This is the centre piece of a universal joint at the end of a platform leg. Two forks grip it at right angles, each with a gap of 46.1 mm between its ears. All sizes count from the joint's centre.

Four hardened pins carry the forks. Each pin is 14.995 mm across (+0.005/−0.003), with a nose 1 mm smaller over its first 5 mm. Its end lies 12 mm from the centre, and there its bore opens to 10.5 mm across. An M6 screw through the pin reaches to 5 mm from the centre and must pull the pin home without a press. Between cross and ear lies a washer, 30 × 16 × 1.5 mm.

The joint carries 4.8 kN, and 13 kN if the drive stalls, while rocking up to 40°. Grease from one M6 nipple must reach all four pins, entering beside their screws, and old grease must escape past the washers. The fork floors lie 48 mm from the centre. Yearly need: 480.

The block must hold four pins square to each other and pass grease to all of them. I mill it from C45, 45 × 45 × 40 mm, with 5 mm chamfers on the upright corners.

Each washer is bonded into a recess 1 mm deep and stands 0.5 mm proud. That makes 46.0 mm in a 46.1 mm gap, so 0.1 mm of end play.

The pin seats have two bands, 14.975 and 13.975 mm, both ±0.009, for 0.008 to 0.034 mm of interference. As the bore is stepped, both bands bite only in the last few millimetres, when the M6 screw is already in its thread. The screw has 7 mm of thread.

A 2.5 mm way runs 5.2 mm above each screw axis and clears the screw by about 1 mm. A 5 mm bore feeds both ways from the nipple. Under each washer a groove, 3 mm wide and 0.8 mm deep, lets old grease out even when the washer bears.

The part in build123d (millimetres):

```python
"""Cross."""

import math
from build123d import *

LEAD_IN = 0.5  # chamfer at the mouths of the pin seats
TRUNNION_SEAT = 14.975
NOSE_SEAT = TRUNNION_SEAT - 1
NOSE_SEAT_H = 4
CROSS_W, CROSS_H, CROSS_CORNER, CROSS_SEAT = 45, 40, 5, 10.5
SHIM_SUNK = 1
SHIM_SEAT = 30.2
TRUNNION_M = 6
WAY_D = 2.5
WAY_Z = 5.2
PURGE_W, PURGE_H = 3, 0.8  # across the floor of each washer's recess, and kept free of its glue: open whichever washer bears
CROSS_NIPPLE_M, CROSS_NIPPLE_THREAD, FEED_D, FEED_Z = 6, 8, 5, 4.5
TRUNNION_AT = CROSS_W / 2 - CROSS_SEAT
UP, DOWN = (Align.CENTER, Align.CENTER, Align.MIN), (Align.CENTER, Align.CENTER, Align.MAX)
Z = Vector(0, 0, 1)


def polar(radius, angle, z=0):
    return Vector(radius * math.cos(math.radians(angle)), radius * math.sin(math.radians(angle)), z)


def at_height(points, z):
    return [(x, y, z) for x, y in points]


def rims(part, *which):
    """The circular edges of these (diameter, height) pairs, for chamfers."""
    return [e for e in part.edges().filter_by(GeomType.CIRCLE) if any(abs(2 * e.radius - d) < 0.005 and abs(e.arc_center.Z - z) < 0.005 for d, z in which)]


def bore(d, z0, z1, places=((0, 0),)):
    """A flat-bottomed bore between two heights, in the part being built."""
    with Locations(*at_height(places, z0)):
        Cylinder(d / 2, z1 - z0, align=UP, mode=Mode.SUBTRACT)


sides = [Plane(polar(CROSS_W / 2, a), x_dir=Z, z_dir=polar(1, a)) for a in (0, 90, 180, 270)]
with BuildPart() as cross:
    Box(CROSS_W, CROSS_W, CROSS_H)
    chamfer(cross.edges().filter_by(Axis.Z), CROSS_CORNER)
    with Locations(*sides):
        Cylinder(SHIM_SEAT / 2, SHIM_SUNK, align=DOWN, mode=Mode.SUBTRACT)
        Cylinder(TRUNNION_SEAT / 2, CROSS_SEAT - NOSE_SEAT_H, align=DOWN, mode=Mode.SUBTRACT)
        Cylinder(NOSE_SEAT / 2, CROSS_SEAT, align=DOWN, mode=Mode.SUBTRACT)
    chamfer([e for e in rims(cross, (TRUNNION_SEAT, 0)) if e.arc_center.length > TRUNNION_AT + NOSE_SEAT_H + 1], LEAD_IN)
    with Locations(*sides):
        Box(PURGE_W, CROSS_W, SHIM_SUNK + PURGE_H, align=DOWN, mode=Mode.SUBTRACT)
    for turn in ((0, 90, 0), (90, 0, 0)):
        Cylinder(TRUNNION_M / 2, CROSS_W, rotation=turn, mode=Mode.SUBTRACT)
        with Locations((0, 0, WAY_Z)):
            Cylinder(WAY_D / 2, CROSS_W, rotation=turn, mode=Mode.SUBTRACT)
    bore(FEED_D, FEED_Z, CROSS_H / 2)
    bore(CROSS_NIPPLE_M, CROSS_H / 2 - CROSS_NIPPLE_THREAD, CROSS_H / 2)

result = cross.part
```
